Two folding blades have to be carried on top of a drone motor. Datum: motor axis, on the motor's flat top.

- The shaft ends in a 13.96 mm head, 3 mm high, which centres the part. The motor has M4 threads at (±9, ±16) for button-head screws, 7.6 mm across and 2.2 mm high.
- The blades swing on M6 bolts at (±30, 0), put in from below. The bolt heads are 10 mm across and 2.5 mm high, and the motor's top, flat to 24 mm from the axis, lies 0.3 to 0.8 mm lower beneath them.
- Blade roots end 17 mm behind their bolts and swing just above the part. A plate ties the bolts together 8 mm above it.

At 4,000 rpm each bolt pulls outward on this part with 1.7 kN; lift is 180 N and torque 7 N m. The finished propeller is balanced on a 14 mm mandrel. Spray and dust; 12,000 a year.

The main load is the blades' outward pull, so the hub is a straight bar between the pivots, 82 × 22 mm and 7 mm thick. Under each bolt a recess 2.5 mm deep sinks the head flush. The 4.5 mm of metal above it bears on the bolt at 1,700 / (6 × 4.5) = 63 MPa, which cast A380 carries.

The motor screws sit on side ears only 3.5 mm thick. Their heads then end 1.3 mm below the bar's top and clear the blades.

A post, 18 mm across, rises round the axis to 0.2 mm below the top plate. It lengthens the 14 mm bore to nearly 15 mm, which holds the hub square on the balancing mandrel, and in flight it stays 4 mm clear of the blade roots.

At 12,000 a year die casting is right. The bore is reamed and the bolt holes are drilled in one jig, so that the pivots stay true to the axis.

The part in CadQuery (millimetres):

```python
"""Propeller hub."""

import cadquery as cq

SIDES = (1, -1)
PIVOT_R = 30
HUB_SCREWS = [(a * 9, b * 16) for a in SIDES for b in SIDES]
HUB_T = 7
HUB_EAR_T = 3.5
POST_D = 18
WASHER_T = 0.5
BLADE_T = 6
PIVOT_HEAD = (10, 2.5)
PIVOT_BORE = 6.1
WAVE_GAP = 1
BLADE_GAP = WAVE_GAP + BLADE_T + 2 * WASHER_T


def drafted(w, h, z0, z1, draft, r):
    """The outline at z0, extruded to z1, narrowing by the draft."""
    outline = cq.Sketch().rect(w, h).vertices().fillet(r)
    return cq.Workplane("XY", origin=(0, 0, z0)).placeSketch(outline).extrude(z1 - z0, taper=draft)


O = [(0, 0)]
HUB_PILOT = 14
PIVOTS = [(s * PIVOT_R, 0) for s in SIDES]

post = cq.Workplane("XY", origin=(0, 0, HUB_T)).circle(POST_D / 2).extrude(BLADE_GAP - 0.2, taper=2)

hub = (
    drafted(28, 42, 0, HUB_EAR_T, 1.8, r=5)
    .union(drafted(2 * PIVOT_R + 22, 22, 0, HUB_T, 3, r=10))
    .union(post)
)

result = (
    hub
    .pushPoints(PIVOTS).circle((PIVOT_HEAD[0] + 1) / 2).cutBlind(PIVOT_HEAD[1], taper=5)
    .pushPoints(O).circle((HUB_PILOT + 1) / 2).cutBlind(1, taper=45)
    .pushPoints(O).circle(HUB_PILOT / 2).cutThruAll()
    .pushPoints(HUB_SCREWS).circle(4.5 / 2).cutThruAll()
    .pushPoints(PIVOTS).circle(PIVOT_BORE / 2).cutThruAll()
)
```
